The 230 V leads of a transformer coil rise through open slots in the bobbin's top flange. The 420 V input winding lies under the same slots, and this part keeps the two apart. Measure x from the coil's middle, to the right as seen from the front, and y outward from the core's front face.

- It lies under the flange, which runs from the tube at y = 2.2 mm to a rim at y = 28 mm. The rim is straight out to x = ±37 mm.
- The slots run the flange's full depth; the outermost reach x = ±29.6 mm at their rounded mouths.
- The input winding and the barrier over it end at y = 12.5 mm.
- Three leads, about 2 mm wide in their PTFE sleeves, rise at (-18.75, 18), (3.75, 13.5) and (18.75, 21.8) mm. They are laid in from the rim, with this part already in place.
- The gap between flange and coil is 0.48 mm at the tube and wider at the rim.
- It sees 120 °C, resin impregnation and a 4.5 kV test between the windings.
- One per transformer, 20,000 a year.

A thin insulating sheet is enough to close the slots from below, and the gap of 0.48 mm allows little else. Polyester film 0.25 mm thick fits it. The film is self-adhesive, so it stays under the flange while the coil is wound, and a die cuts the outline in one stroke.

The sheet is 70 x 25.8 mm. Its depth covers the flange from tube to rim. Its width passes the outermost slots by at least 35 - 29.6 = 5.4 mm at each end and stops before the rim's rounded corners, so both ends stick to solid flange.

Each lead has a notch 2 mm wide. The notches are open at the rim because the leads arrive after the film; closed holes would mean threading them. Each notch ends in a half circle round its lead. The deepest stops at 13.5 - 1 = 12.5 mm, the outside of the barrier, so the film is unbroken over the whole input winding.

Whether film and sleeve together hold 4.5 kV is still to be tested.

CAD program (build123d, mm):

```python
"""Output liner. Self-adhesive film under the front lead slots: it keeps the secondary's leads off the primary.

Y counts outward from the core's middle, so the core's front face is at Y = FACE.
The film is drawn upside down: its face at -Z carries the adhesive and goes up against the flange.
"""

from build123d import *

STACK = 47.5
FACE = STACK / 2
TUBE_WALL = 2.2
FLANGE_Y = 28
LINER_T = 0.25
LINER_W = 70
LINER_NOTCH = 2
OUTPUTS = {"S115": (-22.5, -18.75, 18, 21.5), "S0": (7.5, 3.75, 13.5, 23), "S230": (22.5, 18.75, 21.8, 21)}


def span(u0, u1, v0, v1, mode=Mode.ADD):
    """A rectangle of the open sketch, by its sides."""
    Polygon((u0, v0), (u1, v0), (u1, v1), (u0, v1), align=None, mode=mode)


with BuildPart() as film:
    with BuildSketch():
        span(-LINER_W / 2, LINER_W / 2, FACE + TUBE_WALL, FACE + FLANGE_Y)
        for _, x, y, _ in OUTPUTS.values():  # open notches, into which the leads are laid
            SlotCenterPoint((x, FACE + FLANGE_Y), (x, FACE + y), LINER_NOTCH, mode=Mode.SUBTRACT)
    extrude(amount=LINER_T / 2, both=True)

result = film.part
```
